- Drives a generator by V-belt from a vertical engine shaft that also carries a cutter.
- Datum: the top face of the cutter's hub, 42 diameter, which sits directly below on the same shaft.
- Shaft: 25 diameter, key 8 × 7, seated 4 deep. A 30 diameter shoulder faces down, 24 above the datum.
- One central bolt clamps hub and pulley against that shoulder with about 30 kN.
- Belt: AX section, 13 × 8, its middle 9 above the datum.
- The generator's pulley has a pitch diameter of 75. It must turn at 4,000 rpm with the engine at 3,000.
- Torque to the belt: 4.8 N m, plus the generator's losses.
- Room: 80 from the axis, all round.
- Damp grass dust; 400 a year.

The speeds set the pitch diameter: 75 × 4,000 / 3,000 = 100 mm. At that size the belt needs a groove of 34°. The groove is 12 deep, so the 8 mm belt rides on its flanks with 4 mm free beneath.

The clamping force decides the material. The shoulder bears on a ring of about 160 mm² once chamfer and keyway are taken off, and 30 kN gives some 190 MPa there. C45 takes that; soft cast aluminium would creep and let the bolt loosen.

The pulley is turned from a slug. The rim is 18 wide and 106.6 across, centred on the belt. A 42 mm hub above it fills the 24 mm up to the shoulder. The keyway is broached right through, 8 wide and 3.3 deep, and zinc plating keeps off the damp.

The model, in build123d:

```python
"""Engine pulley."""

import math
from build123d import *

CRANK_D = 25
CRANK_KEY = (8, 7, 45, 4, 3.3)
PULLEY_LOW = 183
PULLEY_W = 18
PULLEY_TOP = 207
ENGINE_PULLEY = 100
V_TOP = 13
V_PITCH = 3.3
V_ANGLE = 34
V_GROOVE = 12
BLADE_HUB_D = 42


def outline(points, radius=0):
    with BuildSketch() as shape:
        with BuildLine():
            Polyline(*points, close=True)
        make_face()
        if radius:
            fillet(shape.vertices(), radius)
    face = shape.face()
    return face if face.normal_at().Z > 0 else -face


def turned(points):
    """A round piece about z, from its half section of (radius, z)."""
    with BuildPart() as piece:
        with BuildSketch(Plane.XZ):
            add(outline(points))
        revolve(axis=Axis.Z)
    return piece.part


def keyway(bore, key):
    """The keyway of a hub, toward +x."""
    return outline([(0, -key[0] / 2), (bore / 2 + key[4], -key[0] / 2), (bore / 2 + key[4], key[0] / 2), (0, key[0] / 2)])


def pulley_section(pitch_d, bore, hub, length):
    r, mid = pitch_d / 2 + V_PITCH, PULLEY_W / 2
    floor = V_TOP / 2 - V_GROOVE * math.tan(math.radians(V_ANGLE / 2))
    return [(bore / 2 + 0.5, 0), (r, 0), (r, mid - V_TOP / 2), (r - V_GROOVE, mid - floor), (r - V_GROOVE, mid + floor), (r, mid + V_TOP / 2), (r, PULLEY_W),
            (hub / 2, PULLEY_W), (hub / 2, length), (bore / 2 + 0.5, length), (bore / 2, length - 0.5), (bore / 2, 0.5)]


ENGINE_PULLEY_SECTION = pulley_section(ENGINE_PULLEY, CRANK_D, BLADE_HUB_D, PULLEY_TOP - PULLEY_LOW)

with BuildPart() as pulley:
    add(turned(ENGINE_PULLEY_SECTION))
    extrude(keyway(CRANK_D, CRANK_KEY), amount=PULLEY_TOP - PULLEY_LOW, mode=Mode.SUBTRACT)

result = pulley.part
```
